- Holds an infrared diode and a phototransistor that look for the floor under a cleaning robot, so that it stops at a stair.
- Both are 3 mm across and 5.3 mm long. No light may pass straight from one to the other inside.
- Datum: the floor under the sensor's middle; x along the window, z up.
- Both must look at the same spot, no more than 3 mm above the floor.
- The holder sits in a window box that passes infrared, 23.8 × 5.8 mm inside at the top and 0.3 mm less at the bottom. Its pane lies between z 14.2 and z 15.4, with a slot of 1.5 × 5.45 mm through its middle.
- A circuit board closes the box at z 28.6; the leads enter it at x ±9.
- No load beyond its own parts. Dust and daylight outside.
- Three per robot, 180,000 a year.

Stray light is the main risk: a sensor that sees its own diode reports a floor that isn't there. The holder is therefore opaque black ABS. A 1.4 mm fin runs from the board down through the slot to the pane's outer face, so light can't cross the pane between the box's long walls either. Those walls pass infrared too, and about 1.1 mm of them runs past each end of the fin, so a little light can still creep round it. Measure what the receiver reads with no floor below, and set the level that counts as floor well above that.

The tips sit at x ±6.5 and z 18. Leaning each channel in by 22° makes the axes cross 6.5/tan 22° = 16.1 mm lower, 1.9 mm above the floor.

The channels are 3.2 mm wide at their closed side and 3.23 mm at the diode's middle, because 3 mm diodes vary by about 0.1 mm. In a plain channel of 3.05 mm, one of 3.1 mm jams. One of 2.9 mm has 0.15 mm of play over the 3.4 mm that guide it, or 2.5°, and 1.5° more lean on both sides already lifts the crossing above 3 mm. So each side wall has two small crush ribs, 1.9 and 4.4 mm behind the diode's tip and clear of its round end, with 2.85 mm between opposite ribs. Each pair gives by 0.05 mm for a 2.9 mm diode and by 0.25 mm for one of 3.1 mm. If the pairs give unevenly, and shift the diode 0.03 mm to one side at one end and to the other side at the other, it still leans by 1.4°; the tool that presses it in is therefore grooved to hold it at 22°. The ribs run front to back, so the mould still needs no slides. One channel opens to the front and the other to the back. Each half of a plain two-part mould then forms one channel, with no slides, and the piece is the same turned round. A low bridge ties both sleeves to the fin. The body is 5.4 mm deep, to drop into the box.

The model, in build123d:

```python
"""Cliff holder. Black: a fin from the board to the outside, and two leaning channels that open to opposite sides."""

import math
from build123d import *

DRAFT = 0.6  # degrees, on the channels' walls only
HEIGHT = 72
CLIFF = (26, 8)
CLIFF_Z = 14.2
CLIFF_BOARD_Z = 28.6
CLIFF_PANE = 1.2
CLIFF_FIN = 1.4
CLIFF_EYE = (6.5, 18)
CLIFF_TOE = 22
DIODE_D = 3
CHANNEL_W = 3.2  # 3 mm diodes vary by about 0.1
RIB_GAP, RIBS_AT = 2.85, (1.9, 4.4)  # between opposite crush ribs, and their places behind the diode's tip


def polar(radius, angle, centre=(0, 0)):
    return centre[0] + radius * math.cos(math.radians(angle)), centre[1] + radius * math.sin(math.radians(angle))


def outline(*corners, r=0):
    """A polygon; a corner is (x, y) or (x, y, radius)."""
    face = Face(Wire.make_polygon([(c[0], c[1], 0) for c in corners]))
    for c in corners:
        if radius := c[2] if len(c) > 2 else r:
            face = face.fillet_2d(radius, [face.vertices().sort_by_distance((c[0], c[1], 0))[0]])
    return face if face.normal_at().Z > 0 else -face


def rect(x0, x1, y0, y1, r=0):
    return outline((x0, y0), (x1, y0), (x1, y1), (x0, y1), r=r)


def bar(a, b, w):
    way = math.degrees(math.atan2(b[1] - a[1], b[0] - a[0]))
    return outline(polar(w / 2, way + 90, a), polar(w / 2, way - 90, a), polar(w / 2, way - 90, b), polar(w / 2, way + 90, b))


def prism(face, z0, z1, draft=DRAFT):
    """Extrudes a sketch from z0 to z1; it narrows toward z1 by the draft."""
    solid = Solid.extrude(face.moved(Pos(0, 0, z0)), (0, 0, z1 - z0))
    if not draft:
        return solid
    sides = [f for f in solid.faces() if abs(f.normal_at().Z) < 0.01]
    return solid.draft(sides, Plane((0, 0, z0), z_dir=(0, 0, z1 - z0)), draft)


def slab(face, z0, z1):
    return prism(face, z0, z1, 0)


def along_y(face, y0, y1, draft=0):
    """Extrudes a sketch drawn in (x, z)."""
    return prism(face, -y0, -y1, draft).moved(Plane.XZ.location)


def block(x0, x1, y0, y1, z0, z1):
    return slab(rect(x0, x1, y0, y1), z0, z1)


def both(*solids):
    """Features at +x, and their mirror images."""
    return [s for solid in solids for s in (solid, solid.mirror(Plane.YZ))]


def around(count, solid, start=0):
    return [solid.moved(Rot(0, 0, start + 360 * k / count)) for k in range(count)]


def join(*solids):
    add(list(solids))


def cut(*solids):
    add(list(solids), mode=Mode.SUBTRACT)


def on_eye(s):
    """The point (x, z) on the axis of a cliff sensor's diode, s behind its tip."""
    return polar(s, 90 - CLIFF_TOE, CLIFF_EYE)


def cliff_channel():
    """Two pairs of straight, pointed crush ribs are left standing in it."""
    middle = lambda s, way: polar(RIB_GAP / 2 + 0.4, way, on_eye(s))
    ribs = [along_y(outline(*[polar(0.4, way + 90 * k, middle(s, way)) for k in range(4)]), -CLIFF[1] / 2, CLIFF[1])
            for s in RIBS_AT for way in (-CLIFF_TOE, 180 - CLIFF_TOE)]
    return along_y(bar(on_eye(-6), on_eye(9), CHANNEL_W), -DIODE_D / 2 - 0.02, CLIFF[1] / 2, -DRAFT).cut(*ribs)


half, low = CLIFF[1] / 2 - 1.3, CLIFF_Z + CLIFF_PANE
sleeve = (bar(on_eye(-6), on_eye(4.8), DIODE_D + 2.5) & rect(0, 20, low, HEIGHT)).face()
with BuildPart() as holder:
    join(*both(along_y(sleeve, -half, half)), block(-4, 4, -half, half, low, low + 1.4), block(-CLIFF_FIN / 2, CLIFF_FIN / 2, -half, half, CLIFF_Z, CLIFF_BOARD_Z))
    cut(*around(2, cliff_channel()))

result = holder.part
```
